First gear in the drive that swings a robot round its base. It hangs on a vertical servomotor; distances are in mm along the shaft from the motor's flange.
- Shaft 35 across, ending at 70, with a 10 × 8 × 40 key centred at 38 and an M8 thread in its end.
- Mating wheel: module 3, 120 teeth, 20°, face from 141 to 165, centres 216 apart. Its teeth are 0.15 thin.
- Torque 30 N m steady and 55 N m peak, both ways, up to 4,000 rpm.
- Errors of both hardened gears and their seats can close the centres by 0.36; the teeth must not bind.
- It works in grease in a well 92 across, with its floor at 183.
- The motor and this gear go in and out together through a 114 bore.
- 800 a year.

The centre distance leaves 24 teeth, and the tip diameter of 78 mm passes both well and bore. The shaft stops 71 mm short of the wheel, so the gear carries its own 54 mm hub up to the motor. That is below the 64.5 mm root, so the hob runs out freely.

I make the teeth 30 mm wide, 3 mm over the wheel at each side. Peak torque puts 55 / 0.036 = 1.5 kN on them, about 60 MPa at the root, easy for case-hardened 16MnCr5. They are tumbled after hardening, not ground, so each is cut 0.15 mm thin. With the wheel's, that gives 0.41 mm of radial room against the 0.36 needed.

The 35 mm bore is ground. A long M8 bolt through a 9 mm hole draws the gear onto the shaft's end, and a groove at the keyway's end lets the slotting tool run out.

The model, in FreeCAD:

```python
"""J1 pinion."""

import math
import FreeCAD as App
import Part
from FreeCAD import Vector

CLEARANCE = {3: 3.4, 4: 4.5, 5: 5.5, 6: 6.6, 8: 9, 10: 11, 12: 13.5, 16: 17.5}
LEAD = 0.6  # lead-in chamfer of seats and shaft ends


def polar(radius, angle):
    return Vector(radius * math.cos(math.radians(angle)), radius * math.sin(math.radians(angle)), 0)


def stepped(start, *steps, bore=False, edge=LEAD):
    """The outline through steps of (diameter, end), with its outer corners chamfered."""
    way, points = -1 if bore else 1, []
    for k, (d, end) in enumerate(steps):
        r, low = d / 2, d / 2 - way * edge
        rises = k == 0 or way * (d - steps[k - 1][0]) > 2 * edge
        falls = k == len(steps) - 1 or way * (d - steps[k + 1][0]) > 2 * edge
        points += [(low, start), (r, start + edge)] if rises else [(r, start)]
        points += [(r, end - edge), (low, end)] if falls else [(r, end)]
        start = end
    return points


def bored(start, *steps):
    return stepped(start, *steps, bore=True)


# A DIN 6885 A key, and how deep it lies in its shaft.
key_width, key_height, key_length, key_sunk = 10, 8, 40, 5

# The motor: the flange's face at z = 0, the shaft toward -z.
shaft_d, shaft_end = 35, -70
key_z = -38  # the key's middle, on the +x side of the shaft

# The spur gear and its hub
module, teeth = 3, 24
start, end = -168, -138
tip = module * (teeth + 2)
hub = 54
mouth = -10

# The keyway
way_to = shaft_d / 2 + key_height - key_sunk + 0.3
way_start = key_z - key_length / 2 - 2


BACKLASH = 0.05


def flank(module, teeth, backlash, foot=0.4, top=1):
    """Radius and half angle of an involute tooth at its root and along its flank."""
    pitch = module * teeth / 2
    base, root, tip = pitch * math.cos(math.radians(20)), pitch - 1.25 * module, pitch + top * module
    roll = lambda r: math.tan(math.acos(base / r)) - math.acos(base / r)
    half = lambda r: math.degrees((math.pi / 2 - backlash) / teeth + roll(pitch) - roll(max(r, base)))
    low = max(base, root + foot * module)
    return [(r, half(r)) for r in (root, low, (2 * low + tip) / 3, tip)]


def toothed(side, teeth):
    edges = []
    for k in range(teeth):
        middle, following = 360 * k / teeth, 360 * (k + 1) / teeth
        up = [polar(r, middle - a) for r, a in side]
        down = [polar(r, middle + a) for r, a in side[::-1]]
        edges += [Part.LineSegment(up[0], up[1]).toShape(),
                  Part.Arc(*up[1:]).toShape(),
                  Part.LineSegment(up[-1], down[0]).toShape(),
                  Part.Arc(*down[:3]).toShape(),
                  Part.LineSegment(down[2], down[3]).toShape(),
                  Part.LineSegment(down[-1], polar(side[0][0], following - side[0][1])).toShape()]
    return Part.Wire(edges)


def tooth_gaps(backlash=BACKLASH):
    """The ring that the hob takes from round a spur gear or a spline."""
    side = flank(module, teeth, backlash)
    side[-1] = (side[-1][0] + 0.02, side[-1][1])
    core = Part.Face(toothed(side, teeth)).extrude(Vector(0, 0, end - start))
    ring = Part.makeCylinder(tip / 2 + 2, end - start).cut(core)
    return ring.translated(Vector(0, 0, start))


# The turned blank, its seam turned into a tooth gap
outside = stepped(start, (tip, end), (hub, mouth))
inside = bored(start, (CLEARANCE[8], shaft_end), (shaft_d, mouth))
points = [Vector(r, 0, z) for r, z in outside + inside[::-1]]
half_section = Part.Face(Part.makePolygon(points + points[:1]))
blank = half_section.revolve(Vector(0, 0, 0), Vector(0, 0, 1), 360)
blank = blank.rotated(Vector(0, 0, 0), Vector(0, 0, 1), 180 / teeth)

run_out = Part.makeCylinder(way_to + 0.7, 5, Vector(0, 0, way_start - 5))  # for the slotting tool
keyway = Part.makeBox(way_to, key_width, mouth - way_start, Vector(0, -key_width / 2, way_start))

result = blank.cut(run_out).cut(tooth_gaps()).cut(keyway)
Part.show(result)
```
